Each leg of a rolling welding table ends in a mild steel tube, 66 mm outside and 58 inside. We need a plug that stays in its lower end for good and holds the caster's M20 x 2.5 stem on the tube's axis.

The tube's end is the datum, and the plug's outer face lies flush with it. The stem is 130 long. Below the plug it carries a 25 mm high handle and an 18 mm lock nut; above, a 10 mm stop nut on its tip. It must still screw up and down by at least 25.4 mm in all. Both nuts measure 34.6 across corners and bear on the plug. The tube is clear inside for 130 mm.

A caster carries up to 2,900 N. With the table empty, a wheel may be knocked sideways with 800 N, 216 mm below the datum, while 1,440 N stands 46 mm off the axis. Expect grinding dust. Quantity: 6,000 a year.

The stem's length limits the plug's. Handle, nuts and travel leave 130 - 25 - 18 - 10 - 25.4 = 51.6 mm. I make the plug 50 long and tap it right through, which gives 27 mm of travel.

That length steadies the stem. The knock bends it with 800 x 216 + 1,440 x 46 = 239,000 N mm at the outer face, or 259,000 about the thread's middle. The thread then bears with roughly 6 x 259,000 / (20 x 50²) = 31 N/mm². With only 20 mm of thread it would be about 185.

The plug is turned from S355 bar, which is strong and welds to the tube. At 57.7 mm diameter it slips into the bore, helped by a 1 mm chamfer. The outer rim is bevelled 9 mm wide and 5 deep, so the filled weld is thicker than the tube's 4 mm wall. Inside the bevel a flat 39.7 mm across remains for the lock nut. Face and thread are cut in one chucking, so the nut beds squarely.

CAD program (FreeCAD, mm):

```python
"""Foot plug."""

import math

import FreeCAD as App
import Part
from FreeCAD import Vector

LOWER_D = 66
LOWER_WALL = 4
THREAD_D = 20
THREAD_SINK = 22
DRILL_POINT = 118
PLUG_PLAY, PLUG_LEAD = 0.3, 1
FOOT_PLUG_D = LOWER_D - 2 * LOWER_WALL - PLUG_PLAY
FOOT_PLUG_L = 50
GROOVE_DEPTH, GROOVE_W = 5, 9  # weld groove between a plug and its tube


def plug_blank(d, length):
    """Its outer face, bevelled for the weld, lies on z = 0."""
    profile = Part.makePolygon([
        Vector(0, 0, 0),
        Vector(d / 2 - GROOVE_W, 0, 0),
        Vector(d / 2, 0, GROOVE_DEPTH),
        Vector(d / 2, 0, length - PLUG_LEAD),
        Vector(d / 2 - PLUG_LEAD, 0, length),
        Vector(0, 0, length),
        Vector(0, 0, 0),
    ])
    return Part.Face(profile).revolve(Vector(0, 0, 0), Vector(0, 0, 1), 360)


plug = plug_blank(FOOT_PLUG_D, FOOT_PLUG_L)
plug = plug.cut(Part.makeCylinder(THREAD_D / 2, FOOT_PLUG_L))
sink_height = THREAD_SINK / 2 / math.tan(math.radians(DRILL_POINT / 2))
plug = plug.cut(Part.makeCone(THREAD_SINK / 2, 0, sink_height))

result = plug
Part.show(result)
```
